Above the winding zone of a film slitter, a beam carries a lamp and takes in the leads of eight line lasers. It rests on top of two brackets, each 20 mm thick, whose outer faces stand 1,500 mm apart; their seats are 100 mm wide. A 3 mm cap is welded over each end of the beam. The lamp hangs from two M4 screws, 1,300 mm apart about the middle. Laser leads arrive from the front in pairs, at 150 and 450 mm either side of the middle, and leave together at the rear, 690 mm to the right. Each way through needs a 20 mm hole for a grommet. The lamp weighs 2 kg, but someone may hold on to the beam with 1,000 N at mid-span. One is needed for each of 60 machines a year.

Leads have to be carried as well as a load, so a hollow section does both: it is the beam and the cable duct. A rectangular tube of 80 × 60 mm with a 4 mm wall sits flat on the brackets and inside their 100 mm seats.

1,000 N at mid-span of 1.48 m gives 370 Nm, or about 20 MPa, and a sag near 0.6 mm. The beam weighs 12 kg. The 4 mm wall also holds the lamp's M4 threads without nuts, which couldn't be reached inside.

The tube is sawn to 1,500 mm, level with the outer faces of the brackets. Four 20 mm holes go through the front wall only and one through the rear wall, so that leads run hidden between them. S235 suits the welding, and paint follows once the brackets are on.

The model, in CadQuery:

```python
"""Gantry beam, drawn from the middle of the tube: z runs along it to the right, x to the rear and y up."""

import cadquery as cq


def row_of(pitch, count, about=0):
    return [about + (k - (count - 1) / 2) * pitch for k in range(count)]


wall_in = 750
beam_size = (80, 60)
beam_wall = 4
beam_holes = row_of(300, 4)
lamp_screws = row_of(1300, 2)
beam_exit = 690


def drill(spots, d, depth, plane):
    return cq.Workplane(plane).pushPoints(spots).circle(d / 2).extrude(depth)


def box_section(size, wall, length):
    outer = cq.Workplane("XY").box(*size, length).edges("|Z").fillet(2 * wall)
    inner = (
        cq.Workplane("XY")
        .box(size[0] - 2 * wall, size[1] - 2 * wall, length)
        .edges("|Z")
        .fillet(wall)
    )
    return outer.cut(inner)


result = (
    box_section(beam_size, beam_wall, 2 * wall_in)
    .cut(drill([(0, x) for x in beam_holes], 20, -beam_size[0], "YZ"))
    .cut(drill([(0, beam_exit)], 20, beam_size[0], "YZ"))
    .cut(drill([(0, x) for x in lamp_screws], 4, beam_size[1], "XZ"))
)
```
